This piece insulates a motor shaft from the core and commutator that it carries, as the tool's second barrier. It needs at least 1 mm of solid wall there at 120 °C, and must pass 1.5 N m from core to shaft.

From the end that meets the fan's hub (mm):
- Shaft: 11 to 83, tapering to 9 at 85; 11.59 at the very start, down to 11 by 0.5. Knurled under the core.
- Core: 17.7 to 72.7, loose sheets bored 13.5, with twelve half-round notches of 1 diameter on that bore, each midway between two slots.
- At each core face, an end insulator bored 15.1, with two opposite keyways 2.1 wide and 17.1 across, each in line with a slot of the core. It must line up with the slots.
- Winding: beyond the end insulators, its end turns lie close round the sleeve, out to 10.9 from each core face, and leave about 13.8 across for it. They are live, so the 1 mm of wall is needed there too.
- Commutator: 87.2 to 107.9, bored 11.5 H7, pressed on. Its nose has one slot, 2 wide and 2 deep, in line with a keyway.
- Rear bearing at 112; stay clear of it.

Yearly need: 200,000.

Moulding the sleeve between shaft and core lets it fill the knurls and notches, so it needs no other fixing. Melamine is a thermoset and doesn't soften at 120 °C. Each notch takes 1500 / 6.75 / 12 = 18.5 N over 55 mm, 0.3 MPa in shear.

The wall is 1.25 mm under the core and at least 1.4 under the end turns on both sides, where the sleeve is 13.8 across. Flanges 15 in diameter and 2 thick overlap the sheets by 0.75, or 0.25 at the notches, and shut the stack in. Two keys on each flange, 2 wide, turn the end insulators into line with the slots.

The commutator's seat is turned after moulding to 11.55 h7, which gives 0.014 to 0.05 of press. A 1 mm lead starts it. A dog 1.9 wide on the shoulder enters the commutator's slot. Beside it the seat drops to 11.4, the thinnest place under the commutator at 1.2 mm. The sleeve ends 0.5 mm short of the bearing.

CAD program (CadQuery, mm):

```python
"""Sleeve. The second insulation, moulded between shaft and core. Its flanges shut the stack in and carry the end insulators; its tail seats the commutator.

It is built from the end that meets the fan's hub. A size that ends in _Z counts from the shaft's threaded tip, 49 mm before that end.
"""

from math import acos, atan2, cos, degrees, hypot, radians, sin
import cadquery as cq

EDGE = 0.5
REAR_Z, TAIL_D = 161, 9  # bearing 607, 7 x 19 x 6, and the shoulder that it asks for
CORE_SHAFT_D, TAIL_Z, TAIL_TAPER = 11, 132, 2  # thick enough to keep the first bending speed above the idle speed
FAN_PRESS, COMM_PRESS, PLAY = 0.09, 0.05, 0.1  # interferences, and play of what slides into place
FAN_Z = 31.5
FAN_BORE = 11.5
FAN_SEAT_D = FAN_BORE + FAN_PRESS  # also the front bearing's shoulder, 11 at least
HUB_L = 17.5
SLOTS, SHEETS, SHEET_T = 12, 110, 0.5
CORE_Z = 66.7
CORE_L = SHEETS * SHEET_T
CORE_END_Z, SLOT_PITCH = CORE_Z + CORE_L, 360 / SLOTS
CORNER = 0.25
CORE_BORE, NOTCH_D = 13.5, 1  # a half-round notch under each tooth hands the torque to the sleeve
SLEEVE_Z, SLEEVE_END_Z, COLLAR_D = FAN_Z + HUB_L, REAR_Z - EDGE, 13.8
FLANGE_D, KEY_W, KEY_R = 15, 2, 8.3  # a flange at each face of the stack carries an end insulator, and two keys line that up with the slots
SEAT_D, SEAT_LEAD = 11.5, 1  # of the commutator
DOG_W, DOG_L = 2, 2  # a dog on the sleeve's shoulder times the commutator to the slots
STAR_T = 2  # thickness of the end insulator's arms, and of the flanges
COMM_Z = 137.7
BODY_NOSE = -1.5


def polar(radius, angle):
    return radius * cos(radians(angle)), radius * sin(radians(angle))


def core_bore(z):
    radius, notch = CORE_BORE / 2, NOTCH_D / 2
    # the corner's arc touches the bore at land_angle and the notch at (notch_radius, notch_angle), seen from the notch's middle
    centre = radius + CORNER
    land_angle = degrees(acos((centre**2 + radius**2 - (notch + CORNER) ** 2) / (2 * centre * radius)))
    x, y = polar(centre, land_angle)
    share = notch / (notch + CORNER)
    x, y = radius + (x - radius) * share, y * share
    notch_radius, notch_angle = hypot(x, y), degrees(atan2(y, x))

    profile = cq.Workplane("XY", origin=(0, 0, z)).moveTo(*polar(radius, land_angle - SLOT_PITCH / 2))
    for i in range(SLOTS):
        land = i * SLOT_PITCH
        middle = land + SLOT_PITCH / 2
        profile = (
            profile.threePointArc(polar(radius, land), polar(radius, middle - land_angle))
            .tangentArcPoint(polar(notch_radius, middle - notch_angle), relative=False)
            .threePointArc(polar(radius + notch, middle), polar(notch_radius, middle + notch_angle))
            .tangentArcPoint(polar(radius, middle + land_angle), relative=False)
        )
    return profile.close().extrude(CORE_L)


collar, seat, relief = COLLAR_D / 2, (SEAT_D + COMM_PRESS) / 2, (SEAT_D - PLAY) / 2
front, rear, shoulder, end = (z - SLEEVE_Z for z in (CORE_Z, CORE_END_Z, COMM_Z + BODY_NOSE, SLEEVE_END_Z))
bore, land = core_bore(front), shoulder + DOG_L + EDGE

shaft = (
    cq.Workplane("XZ")
    .polyline([
        (0, 0), (FAN_SEAT_D / 2, 0), (CORE_SHAFT_D / 2, EDGE), (CORE_SHAFT_D / 2, TAIL_Z - SLEEVE_Z),
        (TAIL_D / 2, TAIL_Z + TAIL_TAPER - SLEEVE_Z), (TAIL_D / 2, REAR_Z - SLEEVE_Z), (0, REAR_Z - SLEEVE_Z),
    ])
    .close()
    .revolve(360, (0, 0, 0), (0, 1, 0))
)

nose = (
    cq.Workplane("XZ")
    .polyline([(0, 0), (collar - EDGE / 2, 0), (collar, EDGE), (collar, front), (0, front)])
    .close()
    .revolve(360, (0, 0, 0), (0, 1, 0))
)
tail = (
    cq.Workplane("XZ")
    .polyline([
        (0, rear), (collar, rear), (collar, shoulder - EDGE), (collar - EDGE / 2, shoulder), (relief, shoulder), (relief, land),
        (seat, land + EDGE), (seat, end - SEAT_LEAD), (seat - EDGE / 2, end), (0, end),
    ])
    .close()
    .revolve(360, (0, 0, 0), (0, 1, 0))
)
dog = cq.Workplane("XY", origin=(0, 0, shoulder)).box(
    DOG_W - PLAY, collar - EDGE, DOG_L - PLAY, centered=(True, False, False)
)

sleeve = bore.union(nose).union(tail).union(dog)
for z in (front - STAR_T, rear):
    plane = cq.Workplane("XY", origin=(0, 0, z))
    flange = plane.circle(FLANGE_D / 2).extrude(STAR_T)
    keys = plane.rect(KEY_W, 2 * KEY_R).extrude(STAR_T)
    sleeve = sleeve.union(flange.union(keys))

result = sleeve.cut(shaft)
```
